- Fixed body of a horizontal linear axis. Datum: middle of the bed face, x along travel, z up, mm.
- Bed: M5 threads at y ±57.5, eight a row, pitch 100.
- Two rails 15 wide, 825 long, at y ±45, z 16; 21 M3 screws each, pitch 40. The −y rail sets the direction.
- Three magnet plates 57 wide, pitch 280, on z 10. Each: eight M4 (pitch 70, y ±23.5), two 3 mm dowels (180 apart, y −23.5).
- End plates at x ±430: M5 at y ±45 and ±65, z 7, and y ±69.5, z 17; 4 mm dowels at y ±55, z 7.
- On z 26: scale tape 6 wide at y 70; M3 switches at y −71.3, x −377.5, −327.5, 401.5. Two 2.6 mm leads run lengthwise inside. Five M3 screws with 9 mm washers keep them down: y −60, z 16, x −220, −100, 100, 220, 340.
- Side guard: five M3, pitch 200, z 7.
- Loads: 700 N magnetic pull; 4.6 kN end impact at z 34.5.
- 500 a year.

The section is constant over 860 mm, so I extrude it in 6063-T6 and mill only what must be accurate. A bar would lose about half its weight as chips.

- **Feet:** a relief 72 wide and 3 deep leaves two feet to face flat.
- **Rail seats:** cut in one set-up with the track bed. A shoulder 1.5 high locates the −y rail. The other shoulder stands 0.3 clear, so that rail can be aligned.
- **Track bed:** milled to z 10, 58 wide. The 7 mm floor left above the relief takes the M4 threads.
- **Bed bolts:** counterbored 9 × 7, so the 5 mm heads sink below the seats.
- **Walls:** 9.5 thick, wide enough for tape and switches.
- **Lead groove:** 2.8 wide and 5.5 deep beside each wall, so two 2.6 mm leads lie one above the other.
- **Ends:** M5 threads 12 deep; the dowel holes are 0.02 undersize to hold their pins.

The model, in CadQuery:

```python
"""Base."""

import math
import cadquery as cq

THREAD_PITCH = {2.5: 0.45, 3: 0.5, 4: 0.7, 5: 0.8, 12: 1, 16: 1.5}
TAP_DRILL = {2.5: 2.05, 3: 2.5, 4: 3.3, 5: 4.2}
CLEARANCE = {2.5: 2.9, 3: 3.4, 4: 4.5, 5: 5.5}
RUN_OUT = 3  # pitches of drilled hole under a blind thread
LEAD_IN = 0.3  # chamfer at the mouth of a dowel hole
REAM_STOCK, REAM_CLEAR = 0.2, 0.5  # a dowel hole is drilled this much smaller and deeper
DOWEL_PRESS = 0.02  # the base holds its dowels in holes from an undersize dowel reamer
BASE_L = 860
WIDTH = 150
WALL_Z = 26
WALL_T = 9.5
SEAT_Z = 16  # rail seats
SHOULDER_Z = 17.5  # datum shoulder of the master rail
FLOAT = 0.3  # the far rail and its blocks stand off their shoulders, to be aligned
CHANNEL_W, CHANNEL_Z = 58, 13  # between the rails
TRACK_BED_L, TRACK_BED_R, TRACK_Z = 855, 5.5, 10  # milled into the channel for the magnet plates
RELIEF_W = 72  # between the feet
RELIEF_H = 3
RELIEF_R = 2
GROOVE_W = 2.8  # for the sensor leads, inside each wall
GROOVE_Z = 10.5
GROOVE_R = 1
BED_PITCH, BED_COUNT, BED_Y = 100, 8, 57.5  # M5 bolts to the bed
BED_SINK_D, BED_SINK = 9, 7
SIDE_PITCH, SIDE_COUNT, SIDE_Z = 200, 5, 7  # M3 holes along both walls
SIDE_DEEP = 6.5
KEEPER_XS, KEEPER_Y = (-220, -100, 100, 220, 340), -60  # washers that keep the sensor leads in their groove
KEEPER_DEEP = 6.5
END_SCREWS = ((45, 7), (65, 7), (69.5, 17))  # y, z of the M5 screws, class 8.8, mirrored
END_DEEP = 12  # thread in the base
END_DOWEL_D = 4
END_DOWEL_Y = 55
END_DOWEL_Z = 7
END_DOWEL_IN, END_DOWEL_SPARE = 7, 1.5  # its length in the base; room behind each end
RAIL_Y = 45
RAIL_W = 15
RAIL_PITCH, RAIL_COUNT = 40, 21
RAIL_DEEP = 8  # M3 thread in the base
POLE = 10  # pole pitch
SEGMENTS, SEGMENT_POLES = 3, 28
SEGMENT_SCREW_PITCH, SEGMENT_SCREW_Y = 70, 23.5
SEGMENT_DOWEL_D = 3
SEGMENT_DOWEL_PITCH = 180
SENSOR_XS, SENSOR_Y = (-377.5, -327.5, 401.5), -71.3
SENSOR_DEEP = 8
WALL_Y = WIDTH / 2 - WALL_T
SEGMENT_L = SEGMENT_POLES * POLE
SIDES = (-1, 1)


def row(pitch, count, middle=0):
    return [middle + (k - (count - 1) / 2) * pitch for k in range(count)]


SEGMENT_XS = row(SEGMENT_L, SEGMENTS)
SEGMENT_SCREWS = [(x, s * SEGMENT_SCREW_Y) for s in SIDES for x in row(SEGMENT_SCREW_PITCH, 4)]
SEGMENT_DOWELS = [(x, -SEGMENT_SCREW_Y) for x in row(SEGMENT_DOWEL_PITCH, 2)]  # both round here; the magnet plate has a slot over the second pin
RAIL_HOLES = [(x, s * RAIL_Y) for s in SIDES for x in row(RAIL_PITCH, RAIL_COUNT)]
TRACK_HOLES = [(at + x, y) for at in SEGMENT_XS for x, y in SEGMENT_SCREWS]
TRACK_DOWELS = [(at + x, y) for at in SEGMENT_XS for x, y in SEGMENT_DOWELS]
BED_HOLES = [(x, s * BED_Y) for s in SIDES for x in row(BED_PITCH, BED_COUNT)]
KEEPER_HOLES = [(x, KEEPER_Y) for x in KEEPER_XS]
SENSOR_HOLES = [(x, SENSOR_Y) for x in SENSOR_XS]
SIDE_XS = row(SIDE_PITCH, SIDE_COUNT)
END_HOLES = [(s * y, z) for s in SIDES for y, z in END_SCREWS]
END_DOWELS = [(s * END_DOWEL_Y, END_DOWEL_Z) for s in SIDES]  # both round here; the end plate has a slot over one pin


def level(z):
    return cq.Workplane("XY", origin=(0, 0, z))


def tapped_hole(body, face, points, d, deep):
    return (
        body.copyWorkplane(face)
        .pushPoints(points)
        .cboreHole(TAP_DRILL[d], d, deep, depth=deep + RUN_OUT * THREAD_PITCH[d])
    )


def dowel_hole(body, face, points, d, deep, over=0):
    return (
        body.copyWorkplane(face)
        .pushPoints(points)
        .cskHole(d + over, d + 2 * LEAD_IN, 90, depth=deep)
        .copyWorkplane(face)
        .pushPoints(points)
        .hole(d - REAM_STOCK, deep + REAM_CLEAR)
    )


def corners(body, points):
    """The edges along the base that cross its section at the points (y, z)."""
    return body.edges("|X").filter(
        lambda e: any(math.dist((e.Center().y, e.Center().z), p) < 0.01 for p in points)
    )


def base_section():
    """The base across (y, z)."""
    def side(s, shoulder):
        points = [(RELIEF_W / 2, RELIEF_H), (RELIEF_W / 2, 0), (WIDTH / 2, 0), (WIDTH / 2, WALL_Z), (WALL_Y, WALL_Z),
                  (WALL_Y, GROOVE_Z), (WALL_Y - GROOVE_W, GROOVE_Z), (WALL_Y - GROOVE_W, SEAT_Z), (shoulder, SEAT_Z),
                  (shoulder, SHOULDER_Z), (CHANNEL_W / 2, SHOULDER_Z), (CHANNEL_W / 2, CHANNEL_Z)]
        return [(s * y, z) for y, z in points]

    datum = RAIL_Y - RAIL_W / 2
    return side(1, datum - FLOAT) + side(-1, datum)[::-1]


base = cq.Workplane("YZ").polyline(base_section()).close().extrude(BASE_L / 2, both=True)
base = corners(base, [(s * RELIEF_W / 2, RELIEF_H) for s in SIDES]).fillet(RELIEF_R)
base = corners(base, [(s * y, GROOVE_Z) for s in SIDES for y in (WALL_Y, WALL_Y - GROOVE_W)]).fillet(GROOVE_R)

track_bed = (
    level(TRACK_Z)
    .box(TRACK_BED_L, CHANNEL_W, CHANNEL_Z - TRACK_Z, centered=(True, True, False))
    .edges("|Z")
    .fillet(TRACK_BED_R)
)
base = base.cut(track_bed)

base = tapped_hole(base, level(SEAT_Z), RAIL_HOLES, 3, RAIL_DEEP)
base = base.copyWorkplane(level(TRACK_Z)).pushPoints(TRACK_HOLES).hole(4, TRACK_Z)
base = dowel_hole(base, level(TRACK_Z), TRACK_DOWELS, SEGMENT_DOWEL_D, TRACK_Z, -DOWEL_PRESS)
base = (
    base.copyWorkplane(level(SEAT_Z))
    .pushPoints(BED_HOLES)
    .cboreHole(CLEARANCE[5], BED_SINK_D, BED_SINK, depth=SEAT_Z)
)
base = tapped_hole(base, level(SEAT_Z), KEEPER_HOLES, 3, KEEPER_DEEP)
base = tapped_hole(base, level(WALL_Z), SENSOR_HOLES, 3, SENSOR_DEEP)

for s in SIDES:
    wall = cq.Workplane(cq.Plane(origin=(0, s * WIDTH / 2, SIDE_Z), xDir=(1, 0, 0), normal=(0, s, 0)))
    end = cq.Workplane(cq.Plane(origin=(s * BASE_L / 2, 0, 0), xDir=(0, s, 0), normal=(s, 0, 0)))
    base = tapped_hole(base, wall, [(x, 0) for x in SIDE_XS], 3, SIDE_DEEP)
    base = tapped_hole(base, end, END_HOLES, 5, END_DEEP)
    base = dowel_hole(base, end, END_DOWELS, END_DOWEL_D, END_DOWEL_IN + END_DOWEL_SPARE, -DOWEL_PRESS)

result = base
```
